Wanted: one blade of a two-blade folding propeller that turns clockwise, seen from above, on a crop-spraying drone. The disc is 750 mm across. A rotor gives 71 N at 3,250 rpm in hover and 132 N at 4,400 rpm at most.

The blade swings on an upright M5 bolt, 30 mm from the rotor axis, in a slot 7.8 mm high with a 1 mm plastic washer above and below. The bolt runs in a brass bush, 12 mm outside and as long as the blade's root is thick, with a waist of 11 mm over 2 mm of its length; it has to stay fixed in the blade. The hub's block has a flat face 14.2 mm from the bolt and is 26 mm wide. The blade folds 90° either way beside it.

Crews break blades often. Four per aircraft, 1,600 a year plus spares.

Broken blades and 1,600 a year call for moulding, in PA6-GF30 for stiffness. The mould's two halves follow the twist.

The slot less two washers leaves 5.8 mm for the eye, which is 28 mm across. The brass bush is moulded in, and plastic fills its waist and locks it endwise. The waist is round, and with plain lands only the plastic's grip would keep the bush from turning in the blade. So the bush's designer is asked for a straight knurl on its 12 mm lands, of 0.8 mm pitch and 0.3 mm deep, and the blade's hole is drawn with it. If the blade weighs about 58 g with its centre 160 mm from the axis, it pulls some 2.0 kN at 4,400 rpm. Over (28 - 12) x 5.8 = 93 mm² that is a mean of 21 MPa, to be proved by a spin test. With a friction of 0.2 under that pull, the bolt would turn the bush with 2,000 N x 0.2 x 2.5 mm = 1.0 N m. The knurl's 47 grooves take that on 47 x 0.3 x 3.8 = 54 mm² of plastic, 5.85 mm from the bolt's axis, at about 3 MPa.

The root's edges run 13.8 mm either side of the bolt, so the folded blade lies against the hub's face. The eye's inner end has a 0.6 mm flat, where the gate's remains stay off the hub.

Seen from above, the blade grows to 58 mm wide at 80 mm from the bolt, which at its pitch is a chord of 61 mm, and narrows to 15 mm at the tip, 345 mm out. Pitch falls from 18° to 8°, because the tip moves faster. Thickness drops from 5.4 to 1.7 mm as the load does.

The model, in CadQuery:

```python
"""Blade CW."""

import math
import cadquery as cq

EYE_D = 28
EYE_T = 5.8
GATE_FLAT = 0.6  # on the eye's inner end: it keeps the gate's vestige off the hub
EYE_BUSH_D, EYE_BUSH_WAIST = 12, (2, 11)  # moulded into the eye, which it keys by a waist of this width and diameter
EYE_BUSH_KNURL = (0.8, 0.3)  # pitch and depth of the straight knurl on its lands, which keeps it from turning in the eye
BLADE_NOSE = 0.4  # the leading edge is rounded over this share of its land
BLADE_ROWS = [(0, 13.8, 13.8, 0, 5.4, 4.8), (10, 13.8, 13.8, 0, 5.4, 4.8), (20, 14, 14.6, 2, 5.4, 4.3), (35, 15.8, 20.8, 10, 5.2, 2.7), (55, 18, 32, 17, 4.7, 1.4), (80, 20, 38, 18, 4.3, 1),
              (110, 20, 37, 17.5, 4.1, 1), (150, 19, 33, 15.5, 3.7, 1), (200, 17, 27, 12.5, 3.2, 1), (250, 14, 21, 10.5, 2.7, 1), (295, 11.5, 15.5, 9, 2.2, 1), (325, 9.5, 11.5, 8, 1.9, 1), (345, 7, 8, 8, 1.7, 1)]


def tan(degrees):
    return math.tan(math.radians(degrees))


def blade_section(row):
    """A blade's outline at one station: upper face, trailing land, lower face and rounded nose."""
    x, lead, trail, pitch, thick, land = row
    camber = (lead + trail) * 0.03 * min(1, pitch / 6)
    at = lambda s, up: cq.Vector(x, s, s * tan(pitch) + up)
    upper, lower = ([at(lead - BLADE_NOSE * land, k * land / 2), at(lead - 0.4 * (lead + trail), camber + k * thick / 2), at(-trail, k * land / 2)] for k in (1, -1))
    return cq.Wire.assembleEdges([
        cq.Edge.makeSpline(upper),
        cq.Edge.makeLine(upper[2], lower[2]),
        cq.Edge.makeSpline(lower[::-1]),
        cq.Edge.makeSpline([lower[0], at(lead, 0), upper[0]]),
    ])


EYE_BUSH_HALF = [(EYE_BUSH_D / 2, EYE_T / 2), (EYE_BUSH_D / 2, EYE_BUSH_WAIST[0] / 2), (EYE_BUSH_WAIST[1] / 2, EYE_BUSH_WAIST[0] / 2)]


def make_blade_bush():
    half = [(0, EYE_T / 2), *EYE_BUSH_HALF]
    pitch, deep = EYE_BUSH_KNURL
    knurl = (
        cq.Workplane("XY")
        .polarArray(EYE_BUSH_D / 2, 0, 360, round(math.pi * EYE_BUSH_D / pitch))
        .polygon(4, 2 * deep)
        .extrude(EYE_T, both=True)
    )
    return (
        cq.Workplane("XZ")
        .polyline(half + [(r, -z) for r, z in reversed(half)])
        .close()
        .revolve(360, (0, 0, 0), (0, 1, 0))
        .cut(knurl)
    )


def make_blade_ccw():
    """Blades are weighed and fitted in pairs within 0.1 g."""
    blade = cq.Solid.makeLoft([blade_section(row) for row in BLADE_ROWS])
    gate = cq.Workplane("XY").box(2 * GATE_FLAT, EYE_D, 2 * EYE_T).translate((-EYE_D / 2, 0, 0))
    return (
        cq.Workplane(obj=blade)
        .union(cq.Workplane("XY").cylinder(EYE_T, EYE_D / 2))
        .cut(gate)
        .cut(make_blade_bush())
    )


result = make_blade_ccw().mirror("XZ")
```
